Design the bracket that carries one folding rotor arm of a hexacopter. Datum: middle of the hinge axis, x outward, y along the axis, z up.

It stands between two 2 mm hub plates whose facing sides lie at z = -8 and z = 41. You may ask for any holes in them. The arm's root turns on a 6 mm pin and is 33 mm wide over its bush flanges. It reaches 6.5 mm behind the axis and 7 mm below it. With the arm level, its end face, from z = 14 to 43, must stop at x = -3; it folds 90 degrees down and must stop there too.

The rotor lifts with 50 N at x = 406.5. Three leads, up to 3 mm thick, pass from the hub into the arm at z = 28 and need room for a loop. A lock on the upper plate turns on an M4 screw at x = -19, y = 0, and stops on a 3 mm pin at x = -26.5, y = 7.5. Battery bays leave 48 mm of width, back to x = -35. At some arms an M4 nut, 8 mm across and 2 mm high, stands on the lower plate at x = -24.3, y = 5 or -5, and an M3 nut, 6.3 mm across, hangs under the upper plate at x = -34, y = 0; one bracket must suit all six. Outdoor use; 360 a year.

The lift makes 50 N x 0.4065 m = 20.3 N m, and the bracket has to pass that to two thin plates. I mill it from 6061-T6 as one open block, 42 mm wide.

Two 4.4 mm ears hold the pin. A bridge 6 mm thick at the top has its face at x = -3, where the arm's end presses with 20.3 / 0.038 = 535 N. A pocket behind the hinge clears the root's lugs, and its lower edge stops the folded arm.

The plates, 49 mm apart, take the moment as 415 N each. M3 screws alone would have to hold that by friction, so 2.95 mm pegs are milled onto both faces. Two pegs a plate share the force at about 30 MPa in shear; two more on top only guide.

A window 26 mm wide and 38 high lets the leads through and leaves room for their loop. Four smaller windows in each side save weight. The bridge also takes the lock's M4 thread and its pressed stop pin.

The part in CadQuery (millimetres):

```python
"""Arm bracket."""

import cadquery as cq

PITCH = {2: 0.4, 2.5: 0.45, 3: 0.5, 4: 0.7, 5: 0.8, 6: 1.0}
PEG_D = 2.95
PEG_H = 1.9
PEG_TIP = 0.5
LEAD_IN = 0.3
TIGHT = 0.02
HUB_Z = 495
HUB_H = 49
BRACKET_TOP_SCREWS = [(143, -17), (143, 17)]
BRACKET_FOOT_SCREWS = [(136, -17), (136, 17)]
BRACKET_GUIDE_PEGS, BRACKET_THRUST_PEGS = ([(x + step, y) for x, y in BRACKET_TOP_SCREWS] for step in (-6.5, 6.5))
BRACKET_FOOT_PEGS = [(x + 10, y) for x, y in BRACKET_FOOT_SCREWS]
HINGE_R = 160
HINGE_Z = 503
ROOT_FACE = -3
ROOT_HEEL = 7
BRACKET_BACK, BRACKET_W, FORK_W, BRACKET_EAR = -30.5, 42, 33.2, 8
HINGE_D = 6
LOCK_R = 141
LOCK_W = 12
LOCK_PIN_D = 3
LOCK_PIN = (LOCK_R - (LOCK_W + LOCK_PIN_D) / 2, (LOCK_W + LOCK_PIN_D) / 2)

low, high = HUB_Z - HINGE_Z, HUB_Z + HUB_H - HINGE_Z
top = cq.Workplane("XY", origin=(-HINGE_R, 0, high))
foot = cq.Workplane("XY", origin=(-HINGE_R, 0, low))

bracket = (
    cq.Workplane("XZ", origin=(0, BRACKET_W / 2, 0))
    .polyline([(BRACKET_BACK, low), (BRACKET_EAR, low), (BRACKET_EAR, 6), (ROOT_FACE, 30), (ROOT_FACE, high), (BRACKET_BACK, high)])
    .close()
    .extrude(BRACKET_W)
    .edges("|Y and (not <X) and (not >Z)")
    .fillet(8)
)
fork = cq.Workplane("XY", origin=(ROOT_FACE, 0, low)).box(
    BRACKET_EAR - ROOT_FACE, FORK_W, high - low, centered=(False, True, False)
)
# room for the root's lugs; its lower edge stops the folded arm
lugs = (
    cq.Workplane("YZ", origin=(-ROOT_HEEL, 0, low))
    .rect(FORK_W, high - 6 - low, centered=(True, False))
    .extrude(5)
    .edges("|X and >Z")
    .fillet(4.2)
)
# cable window
window = (
    cq.Workplane("YZ", origin=(0, 0, low + 5))
    .rect(2 * 13, high - 6 - (low + 5), centered=(True, False))
    .extrude(BRACKET_BACK)
    .edges("|X")
    .fillet(4.2)
)
# clears the M4 nut on the lower plate, on either side
notch = (
    cq.Workplane("XY", origin=(BRACKET_BACK, 0, low))
    .rect(-14 - BRACKET_BACK, 20, centered=(False, True))
    .extrude(6)
    .edges("|Z and >X")
    .fillet(4.2)
)
pockets = (
    cq.Workplane("XZ", origin=(-17.5, BRACKET_W / 2, 16.5))
    .rarray(10, 12.5, 2, 2)
    .rect(7.5, 10)
    .extrude(BRACKET_W)
    .edges("|Y")
    .fillet(2.6)
)
# hinge bore with a lead-in at each mouth
hinge = (
    cq.Workplane("XY")
    .polyline([
        (0, -BRACKET_W / 2),
        (HINGE_D / 2 + LEAD_IN, -BRACKET_W / 2),
        (HINGE_D / 2, -BRACKET_W / 2 + LEAD_IN),
        (HINGE_D / 2, BRACKET_W / 2 - LEAD_IN),
        (HINGE_D / 2 + LEAD_IN, BRACKET_W / 2),
        (0, BRACKET_W / 2),
    ])
    .close()
    .revolve(360, (0, 0, 0), (0, 1, 0))
)
bracket = bracket.cut(fork).cut(lugs).cut(window).cut(notch).cut(pockets).cut(hinge)

# blind M3 threads with their tapping holes running on
for d, depth in ((3, 7), (3 - PITCH[3], 7 + 4 * PITCH[3])):
    bracket = bracket.copyWorkplane(top).pushPoints(BRACKET_TOP_SCREWS).circle(d / 2).cutBlind(-depth)
    bracket = bracket.copyWorkplane(foot).pushPoints(BRACKET_FOOT_SCREWS).circle(d / 2).cutBlind(depth)

# the thrust and foot pegs carry the lift's moment into the plates; the guide pegs carry none
top_pegs = (
    top.pushPoints(BRACKET_GUIDE_PEGS + BRACKET_THRUST_PEGS)
    .circle(PEG_D / 2)
    .extrude(PEG_H)
    .faces(">Z")
    .edges()
    .chamfer(PEG_TIP)
)
foot_pegs = (
    foot.pushPoints(BRACKET_FOOT_PEGS)
    .circle(PEG_D / 2)
    .extrude(-PEG_H)
    .faces("<Z")
    .edges()
    .chamfer(PEG_TIP)
)
bracket = bracket.union(top_pegs).union(foot_pegs)

bracket = bracket.copyWorkplane(top).pushPoints([(LOCK_R, 0)]).circle(4 / 2).cutBlind(-6)
bracket = bracket.copyWorkplane(top).pushPoints([LOCK_PIN]).circle((LOCK_PIN_D - TIGHT) / 2).cutBlind(-6)

result = bracket
```
